The front arms of a small folding drone are channels, open below. This part closes one and is also the foot on which the drone's front stands.

Datum: arm's hinge axis; x along the arm, y = 0 in its middle, z = 0 at its top; mm.
- Channel: open below from x 17, 7.8 wide inside, lower edge at z -10. Ribs across it reach down to z -8.6. It ends in a round pod, 17.8 inside, centred at x 73.5.
- Arm bosses with 1.35 holes end at z -7.3, at x 23 and x 59. They take thread-forming screws 1.7 x 6, with heads 3.2 across and 1.4 high.
- The motor's seat has its underside at z -3.3. The heads of the motor's three screws reach down from it to z -4.6. The motor leads run from there toward the hinge.
- The ground is at z -46.
- Folded, the arm is stopped by this part: a hull face comes to 4 from the upright line at x 75.5, y 0, between z -15 and z -25.
- A hard landing puts 5 N on the foot, upward or sideways.

The same part serves left and right arms. Make 100,000 a year.

Plate and foot in one ABS moulding save a joint where the landing load comes in.

The leg is 36 mm long and tapers from 6.5 x 8.5 to 4 x 4.8 mm. That brings its flank to the hull face when folded, and lets it leave the mould. It is cored from above for 28 mm with 1.1 mm walls. A sideways 5 N at the tip gives 180 N mm at the top; with a section modulus of about 41 mm³ in the weaker direction that is 4.4 MPa, far below ABS's 40.

A round spigot centres the part in the pod and stops 0.1 mm under the motor's seat, so a landing is passed straight up to it. The spigot is open toward the hinge for the leads. Five ribs tie it to the leg.

The plate is 7.5 mm wide and 1.1 mm thick. Two towers rise to the arm's bosses, and the screw heads sink into them from below. It is symmetrical about y = 0, so one tool serves both sides.

The model, in CadQuery:

```python
"""Front arm cover."""

import math
import cadquery as cq

WALL = 1.2
THIN = 1.1
DRAFT = 0.6
CLEAR_D = 2.0
WELL_D = 3.7
TOWER_D = 5.8
FRONT_Z = 46
ARM_L = 73.5
ARM_W = 10
ARM_H = 10
ARM_STEP = (14.5, 17)
POD_D, POD_DRAFT = 20, 1.7
ARM_SCREWS, CUP_H = (23, 59), 2.7
POD_SEAT = -2.2
SPIGOT_T, SPIGOT_GAP, COLLAR_TOP, LEG_RIBS = 1.2, 40, -5.2, (0, 65, 130, 230, 295)
LEG_TOP, LEG_TIP, LEG_R, LEG_X, LEG_CORE = (6.5, 8.5), (4, 4.8), 1.7, 2, 28
COVER_PLAY = 0.15


def polar(r, degrees):
    return r * math.cos(math.radians(degrees)), r * math.sin(math.radians(degrees))


def pin(x, y, d, z0, z1, slope=DRAFT):
    """A round boss or hole that is d across at z0 and narrows toward z1."""
    return cq.Workplane("XY", origin=(x, y, z0)).circle(d / 2).extrude(z1 - z0, taper=slope)


def rounded(length, width, r):
    return cq.Sketch().rect(length, width).vertices().fillet(r).reset()


def screw_well(x, y, z0, seat):
    """The well for a screw's head, from z0 up to its seat, and the hole through the seat."""
    return pin(x, y, WELL_D, seat, z0, -DRAFT).union(pin(x, y, CLEAR_D, seat - 0.1, seat + 2 * WALL, 0))


def leg_loft(d, depth, up):
    """The leg's tapered body, set in by d, from up above the plate's underside to depth below it."""
    sections = []
    for down in (-up, depth):
        size = [a + (b - a) * down / (FRONT_Z - ARM_H) - 2 * d for a, b in zip(LEG_TOP, LEG_TIP)]
        sections.append(rounded(*size, LEG_R - d).moved(cq.Location(cq.Vector(0, 0, -down))))
    return (
        cq.Workplane("XY", origin=(ARM_L + LEG_X, 0, -ARM_H))
        .placeSketch(*sections)
        .loft(ruled=True)
    )


floor, top, bore = THIN - ARM_H, POD_SEAT - THIN - 0.1, POD_D - 2 * (THIN + COVER_PLAY)

cover = (
    cq.Workplane("XY", origin=(ARM_STEP[1], 0, -ARM_H))
    .rect(ARM_L - ARM_STEP[1], ARM_W - 2 * (THIN + COVER_PLAY), centered=(False, True))
    .extrude(THIN)
    .union(pin(ARM_L, 0, bore, -ARM_H, floor, 0))
)
for x in ARM_SCREWS:
    cover = cover.union(pin(x, 0, TOWER_D - 0.2, -ARM_H, CUP_H - ARM_H, 1))
    cover = cover.cut(screw_well(x, 0, -ARM_H, CUP_H - ARM_H - THIN))

# a spigot, open toward the leads, sets it in the pod and bears on the motor's seat
gap = [(0, 0)] + [(-x, y) for x, y in (polar(POD_D, SPIGOT_GAP), polar(POD_D, -SPIGOT_GAP))]
spigot = (
    pin(ARM_L, 0, bore, floor, top, POD_DRAFT)
    .cut(pin(ARM_L, 0, bore - 2 * SPIGOT_T, floor, top, -DRAFT))
    .cut(
        cq.Workplane("XY", origin=(ARM_L, 0, floor))
        .polyline(gap)
        .close()
        .extrude(top - floor, taper=-DRAFT)
    )
)
cover = cover.union(spigot)

# the leg's wall runs on above the plate, and ribs tie it to the spigot
collar = (
    cq.Workplane("XY", origin=(ARM_L + LEG_X, 0, floor))
    .placeSketch(rounded(LEG_TOP[0] + 0.5, LEG_TOP[1] + 0.7, LEG_R + 0.3))
    .extrude(COLLAR_TOP - floor, taper=DRAFT)
)
cover = cover.union(collar)
for angle in LEG_RIBS:
    rib = (
        cq.Workplane("XY")
        .transformed(offset=(ARM_L + LEG_X, 0, floor), rotate=(0, 0, angle))
        .rect(POD_D, 1, centered=(False, True))
        .extrude(COLLAR_TOP - floor, taper=DRAFT)
        .intersect(pin(ARM_L, 0, bore - SPIGOT_T, floor, top, 0))
    )
    cover = cover.union(rib)

cover = (
    cover.union(leg_loft(0, FRONT_Z - ARM_H, 0))
    .cut(leg_loft(THIN, LEG_CORE, COLLAR_TOP + ARM_H))
    .faces("<Z")
    .edges()
    .fillet(0.6)
)

result = cover
```
